This removable cover closes a meter's compartment outdoors, traps the meter and carries a sealable latch; it may weigh 4 kg at most. From the meter's axis and the cover's front plane, the 176.5 mm round meter base stops 2.5 mm behind the plane; the roof's lip ends 266 mm up, 2 mm in front, and over a meter the cover can drop only 6 mm to leave it; a fixed hasp, 40 x 2 mm, has its top 129.5 mm down, with an ear at its left edge reaching 149.5 mm down. The latch pivots on a 4 mm rivet at x = 28, y = -126, an optional barrel lock goes at x = 68, y = -114, the shelf's rail stands 2.7 mm proud down to y = -159, over a lower cover that tops out at y = -154, and rain gutters 28 mm wide run at x = ±105, but at the case's left end its side wall takes the left gutter's place, with its outer face at x = -97; 8,000 a year.

The cover must hold the meter in, shed rain and still come off over the glass. It is 1.5 mm galvanised steel, blanked, pressed and pierced, since 8,000 a year pay for press tools. It weighs about 0.082 m² x 1.5 mm x 7.85 = 1 kg.

- **Rim:** It rises 11 mm and tapers from 186 to 181 mm across, so it leaves the tool freely. Its 166 mm opening overlaps the meter base by 5 mm all round.
- **Top:** The edge tucks 5 mm behind the roof's lip, less than the 6 mm it can drop.
- **Skirt:** The lower end steps out 5 mm, clears the shelf's rail by 0.8 mm and laps the lower cover by 5 mm, so water runs down outside.
- **Sides:** Flanges 12 mm deep dip into the gutters. At the case's left end, the left flange laps the side wall from outside and clears it by 3.5 mm.
- **Hasp slot:** The cover hangs by the slot's upper edge. A short leg at the left lets the ear through.
- **Lock:** A 14.3 mm knockout stays shut until a barrel lock is wanted.

CAD program (build123d, mm):

```python
"""Meter cover. Here y is measured up from the case's lower end, so the meter's axis lies at y = 494; the front plane is z = 0."""

from build123d import *

WIDTH, HEIGHT, DEPTH = 1348, 775, 152
SHEET = 1.5
BEND = 2
PLAY = 0.3
ROOF_LIP = 15
PLAIN_W = 204
METER_Y = 494
SHELF_Y = 362.5
COVER_FLANGE, PRESS_R, TUCK = 12, 3, 5  # swung out over a meter, a cover can drop 6: it is tucked in by less
COVER_TOP_Y = HEIGHT - ROOF_LIP + TUCK
RIM_FOOT, RIM_TOP, RIM_HOLE, RIM_RISE = 186, 181, 166, 11
SKIRT_Y, STEP_Y, STEP_L, STEP_OUT, STEP_SIDE = 335, 345, 8, 5, 2
HASP_W = 40
HASP_T = 2
HASP_Y = SHELF_Y + HASP_T
UPPER_PIVOT = (28, 368)
EYE_Y = 352
EYE_W = 15
RIVET_HOLE = 4.2
LOCK = (68, 380)
LOCK_KNOCKOUT = 14.3
CUT = Mode.SUBTRACT
ACROSS = {"x": (Plane.YZ, Vector(1, 0, 0)), "y": (Plane.XZ, Vector(0, 1, 0)), "z": (Plane.XY, Vector(0, 0, 1))}


def prism(sketch, axis, start, end, mode=Mode.ADD):
    """A sketch in the two other coordinates, extruded along the axis."""
    plane, way = ACROSS[axis]
    extrude(Pos(way * start) * (plane * sketch), end - start, dir=way, mode=mode)


def outline(points, r=0):
    with BuildSketch() as sketch:
        with BuildLine():
            Polyline(*points, close=True)
        make_face()
        if r:
            fillet(sketch.vertices(), r)
    return sketch.sketch


def holes(d, places, axis="z", start=-WIDTH, end=WIDTH, mode=CUT):
    with BuildSketch() as sketch, Locations(*places):
        Circle(d / 2)
    prism(sketch.sketch, axis, start, end, mode)


def cover_form(width, meter_y, inset, below=COVER_FLANGE, past=0):
    """A meter cover's outside, or with an inset its inside: face, stepped skirt and rim."""
    shift = inset / 4
    with BuildPart() as form:
        for y, stepped in ((SKIRT_Y - past, 1), (STEP_Y - shift, 1), (STEP_Y + STEP_L - shift, 0), (COVER_TOP_Y + past, 0)):
            with BuildSketch(Plane.XZ.offset(-y)) as section:
                with Locations((0, -below)):
                    Rectangle(width + 2 * (stepped * STEP_SIDE - inset), below + stepped * STEP_OUT - inset, align=(Align.CENTER, Align.MIN))
                fillet(section.vertices().group_by(Axis.Y)[-1], PRESS_R + SHEET - inset)
        loft(ruled=True)
        foot, top = RIM_FOOT / 2 - 0.8 * inset, RIM_TOP / 2 - 0.8 * inset
        with BuildSketch(Plane.XZ.offset(-meter_y)) as rim:
            with Locations((0, -inset)):
                Polygon((0, -2), (foot + 4, -2), (foot + 4, 0), (foot, 0), (top, RIM_RISE), (0, RIM_RISE), align=None)
            for x, r in ((foot, PRESS_R + inset), (top, PRESS_R + SHEET - inset)):
                fillet(rim.vertices().filter_by_position(Axis.X, x - 0.01, x + 0.01), r)
        revolve(axis=Axis((0, meter_y, 0), (0, 0, 1)))
        holes(LOCK_KNOCKOUT, [LOCK], start=-inset - PLAY)  # a knockout: sheared in the blank but for its tie, and pressed back nearly flush
    return form.part


def cover_slot():
    """The meter cover hangs on its hasp by this; the short leg passes the hasp's ear."""
    side, low, ear = HASP_W / 2 + PLAY, SHELF_Y - BEND, EYE_Y - EYE_W / 2 - 1.5
    return [(side, low), (side, HASP_Y), (-side - 1, HASP_Y), (-side - 1, ear), (HASP_T + 1 - side, ear), (HASP_T + 1 - side, low)]


width = PLAIN_W
meter_y = METER_Y

with BuildPart() as cover:
    add(cover_form(width, meter_y, 0))
    add(cover_form(width, meter_y, SHEET), mode=CUT)
    holes(RIM_HOLE, [(0, meter_y)])
    holes(RIVET_HOLE, [UPPER_PIVOT])
    prism(outline(cover_slot(), PLAY), "z", -DEPTH, DEPTH, CUT)

result = cover.part
```
